The slider joins a robot arm's mounting plate to four rollers and a belt. Datum: its centre and the plate's underside; x runs along the rail.

- Plate screws: M5 at x ±35, y 31.25.
- Near roller studs, pressed in: 8.03 pilots at x ±35, y -31.25. Far studs, turned from above: 7.97 pilots with heads 12 x 3.5, at x ±24, y 31.25. The studs need an underside 10.1 below the plate.
- Belt, 20 wide, its back 14.1 below the plate. Both ends sit in clamps at x ±27, each bolted to a yoke 14 x 30 x 5 with legs 20.4 apart. The yoke's underside is 9 below the plate.
- Each yoke moves 3.5 mm inward, set from the slider's end.
- Two 5 mm rubber pegs at each end, y ±6, 10.6 below the plate.
- A lead with a 13.8 x 4.5 plug crosses under the plate.
- Load: 57 N, 2 N m, belt pull 220 N.
- 400 a year.

Stud bores, belt pockets and plate seat must agree with each other, so they are all cut in one piece of 6061, 88 x 83 mm and 10.1 thick. Two milling set-ups do it; the holes in the ends are made in a jig.

A keel 20.2 wide reaches down to 0.1 mm above the belt's back, so the teeth cannot climb out of the clamps. The yokes straddle it with 0.1 mm on each side and are guided by it. Their pockets allow 3.5 mm inward for tension and 1.5 mm outward. An M4 thread 6.4 mm long in each end takes the tension screw.

The far studs' heads lie in 12.5 mm wells, below the plate, and the M5 threads stand 11 mm beside them. Fitting the plate therefore does not turn a stud. The groove for the lead is 15 x 5.5, which passes the plug and leaves 4.6 mm of metal. The peg holes are 4.5 mm, a press fit.

CAD program (build123d, mm):

```python
"""Slider. Its heights are counted from the bench."""

import math
from build123d import *

AXIS_Z = 26
LEAD_IN = 0.5
ROD_Z = 43
PITCH, TEETH, BELT_W = 3, 40, 20
PITCH_R = PITCH * TEETH / (2 * math.pi)
BELT_BACK = 0.8
BELT_TOP = AXIS_Z + PITCH_R + BELT_BACK
PLATE_Z = 60
SLIDER_L, SLIDER_W, SLIDER_R = 88, 83, 5
KEEL_Z = BELT_TOP + 0.1
STUD_X, STUD_Y = 35, 31.25
STUD_D = 8
STUD_COLLAR = 2
STUD_SHORT = 0.3
STUD_LEAD_IN = 0.3
ECCENTRIC_X = 24
ECCENTRIC_HEAD = 3.5
ECCENTRIC_WELL_D = 12.5
ROLLER_HUB_B = 9.75
SLIDER_Z = ROD_Z + ROLLER_HUB_B / 2 + STUD_COLLAR
CLAMP_X = 9 * PITCH
YOKE_L = 14
YOKE_Z = 51
YOKE_GAP = BELT_W + 0.4
YOKE_PLAY = 0.1
YOKE_POCKET_W, YOKE_POCKET_R = 32, 2.1
TAKE_UP, LET_OUT, TENSION_Z = 3.5, 1.5, 54.5
BUMPER_D, BUMPER_L, BUMPER_OUT, BUMPER_Y, BUMPER_Z, BUMPER_SQUEEZE = 5, 10, 6, 6, 49.4, 0.5
WAY_X, WAY_W, WAY_DEEP = 4, 15, 5.5  # cable way across the slider, which lets the harness's plug through
DOWN = (Align.CENTER, Align.CENTER, Align.MAX)
SIDES = (-1, 1)


def between(a0, a1, b0, b1, radius=0):
    """A rectangle from a0 to a1 and from b0 to b1."""
    with BuildSketch() as shape:
        with Locations(((a0 + a1) / 2, (b0 + b1) / 2)):
            Rectangle(abs(a1 - a0), abs(b1 - b0))
        if radius:
            fillet(shape.vertices(), radius)
    return shape.sketch


def turned(*outline):
    """The half section (radius, z) of a round piece."""
    with BuildSketch(Plane.XZ) as shape:
        with BuildLine():
            Polyline(*outline, close=True)
        make_face()
    return shape.sketch


def drilled(d, depth):
    """A blind hole below z = 0 that ends in the drill's point."""
    with BuildPart() as hole:
        revolve(turned((0, 0), (d / 2, 0), (d / 2, -depth), (0, -depth - 0.3 * d)), Axis.Z)
    return hole.part


def facing(point, way):
    """A place whose z axis points along way."""
    return Plane(point, z_dir=way).location


PLATE_BOLTS = [(a * STUD_X, b * STUD_Y) for b in SIDES for a in SIDES]
FIXED_STUDS, SLIDER_BOLTS = PLATE_BOLTS[:2], PLATE_BOLTS[2:]  # the near screws go into the pressed studs, the far ones into the slider
ECCENTRICS = [(a * ECCENTRIC_X, STUD_Y) for a in SIDES]
ECCENTRIC_Z = PLATE_Z - STUD_SHORT - ECCENTRIC_HEAD
YOKE_POCKET_X = (CLAMP_X - YOKE_L / 2 - TAKE_UP - YOKE_POCKET_R, CLAMP_X + YOKE_L / 2 + LET_OUT + YOKE_POCKET_R)
KEEL_W = YOKE_GAP - 2 * YOKE_PLAY  # the yokes straddle the keel


def yoke_pocket():
    return between(*YOKE_POCKET_X, -YOKE_POCKET_W / 2, YOKE_POCKET_W / 2, YOKE_POCKET_R)


def leg_slot(side):
    """The way of a yoke's leg through the slider."""
    return between(*YOKE_POCKET_X, side * KEEL_W / 2, side * YOKE_POCKET_W / 2, YOKE_POCKET_R)


top, high = Plane.XY.offset(PLATE_Z), PLATE_Z - SLIDER_Z
with BuildPart() as slider:
    with BuildSketch(Plane.XY.offset(SLIDER_Z)):
        RectangleRounded(SLIDER_L, SLIDER_W, SLIDER_R)
    extrude(amount=high)
    with Locations((0, 0, SLIDER_Z)):
        Box(SLIDER_L, KEEL_W, SLIDER_Z - KEEL_Z, align=DOWN)  # this keel keeps the belt in the teeth of the clamps
    with Locations(*[facing((x, y, SLIDER_Z), (0, 0, -1)) for x, y in FIXED_STUDS]):
        CounterSinkHole(STUD_D / 2, STUD_D / 2 + STUD_LEAD_IN, high, 90)
    with Locations(*[(x, y, PLATE_Z) for x, y in ECCENTRICS]):
        CounterBoreHole(STUD_D / 2, ECCENTRIC_WELL_D / 2, PLATE_Z - ECCENTRIC_Z, high)
    with Locations(*[(x, y, ECCENTRIC_Z) for x, y in ECCENTRICS]):
        CounterSinkHole(STUD_D / 2, STUD_D / 2 + STUD_LEAD_IN, LEAD_IN, 90)
    with Locations(*[(x, y, PLATE_Z) for x, y in SLIDER_BOLTS]):
        Hole(5 / 2, high)
    for end in (Rot(0, 0, 0), Rot(0, 0, 180)):
        extrude(end * (top * yoke_pocket()), YOKE_Z - PLATE_Z, mode=Mode.SUBTRACT)
        for s in SIDES:
            extrude(end * (top * leg_slot(s)), -high, mode=Mode.SUBTRACT)
        with Locations(end * facing((SLIDER_L / 2, 0, TENSION_Z), (1, 0, 0))):
            Hole(4 / 2, SLIDER_L / 2 - YOKE_POCKET_X[1])
        with Locations(*[end * facing((SLIDER_L / 2, s * BUMPER_Y, BUMPER_Z), (1, 0, 0)) for s in SIDES]):
            add(drilled(BUMPER_D - BUMPER_SQUEEZE, BUMPER_L - BUMPER_OUT), mode=Mode.SUBTRACT)
    with Locations((WAY_X, 0, PLATE_Z)):
        Box(WAY_W, SLIDER_W, WAY_DEEP, align=DOWN, mode=Mode.SUBTRACT)

result = slider.part
```
